Eleven electrical units of a 24 V truck are to be wired on a bench and hung in its side bay as one, on an 8 mm steel wall with M6 x 16 bolts, put through from the wall's back, at x 350 and 520, z 405 and 515; 200 sets a year. Each unit has a 4 mm flange and M5 x 12 screws, given by middle (x, z) and pitch: traction controller (392, 300) 120 x 170; steering drive (508, 290) 0 x 130; busbar (388, 613) 0 x 36; contactors (418, 540) and (350, 540) 0 x 72; fuses (497, 540) 0 x 44, (490, 480) 96 x 0, (484, 604) 0 x 44 and (505, 388) 44 x 0; converter (372, 445) 0 x 72; terminals (490, 440) 100 x 0. The controllers' heat must reach the wall, and cable openings begin above z = 645 and beyond x = 560.

The plate is both a mounting board and a heat spreader, so it is aluminium 6061-T6, 10 mm thick, lying flat on the wall. Steel would hold the screws as well, but spreads heat far less. It stays bare, since paint would hinder the heat.

The thickness also suits the threads: an M5 x 12 screw passes its 4 mm flange and bites 8 mm, without reaching the wall. All the units screw on from the front, and the wall bolts come from behind, where no unit covers them, so the loaded plate can be lifted in whole.

It covers x 315 to 550 and z 205 to 640, which keeps it at least 10 mm from the side openings and 5 mm below the upper one. The upper front corner is cut off at a slant.

The outline is laser cut. The holes are drilled, as a laser leaves too rough a bore for tapping when the hole is only half as wide as the plate is thick: 24 are drilled 4.2 and tapped M5 for the units, and four drilled 5 and tapped M6 for the wall bolts.

The model, in CadQuery:

```python
"""Controller plate, drawn lying flat: x is the brief's x, and y is its z."""

import cadquery as cq

SIDES = (-1, 1)  # the two signs, for either side of a middle
MOUNT_T = 10
MOUNTED = {"traction": ((392, 300), (120, 170)), "steering": ((508, 290), (0, 130)), "busbar": ((388, 613), (0, 36)),
           "first contactor": ((418, 540), (0, 72)), "second contactor": ((350, 540), (0, 72)), "fuse": ((497, 540), (0, 44)),
           "pump fuse": ((490, 480), (96, 0)), "converter": ((372, 445), (0, 72)), "terminals": ((490, 440), (100, 0)),
           "control fuse": ((484, 604), (0, 44)), "steering fuse": ((505, 388), (44, 0))}  # middle, screw pitch


def grid(width, height, middle=(0, 0)):
    """The corners of a rectangle, or the ends of a line."""
    return sorted({(middle[0] + a * width / 2, middle[1] + b * height / 2) for a in SIDES for b in SIDES})


def outline(thickness, *corners):
    """A plate through corners (x, y, radius)."""
    body = cq.Workplane("XY").polyline([c[:2] for c in corners]).close().extrude(thickness)
    for x, y, radius in corners:
        body = body.edges(cq.selectors.NearestToPointSelector((x, y, thickness / 2))).fillet(radius)
    return body


PLATE_BOLTS = grid(170, 110, (435, 460))


def mounted_screws(name):
    middle, pitch = MOUNTED[name]
    return grid(*pitch, middle)


plate = outline(MOUNT_T, (315, 205, 6), (550, 205, 6), (550, 560, 20), (490, 640, 10), (315, 640, 6))
plate = (
    plate.faces(">Z").workplane(origin=(0, 0, 0))
    .pushPoints(PLATE_BOLTS).hole(6)
    .pushPoints([p for name in MOUNTED for p in mounted_screws(name)]).hole(5)
)

result = plate
```
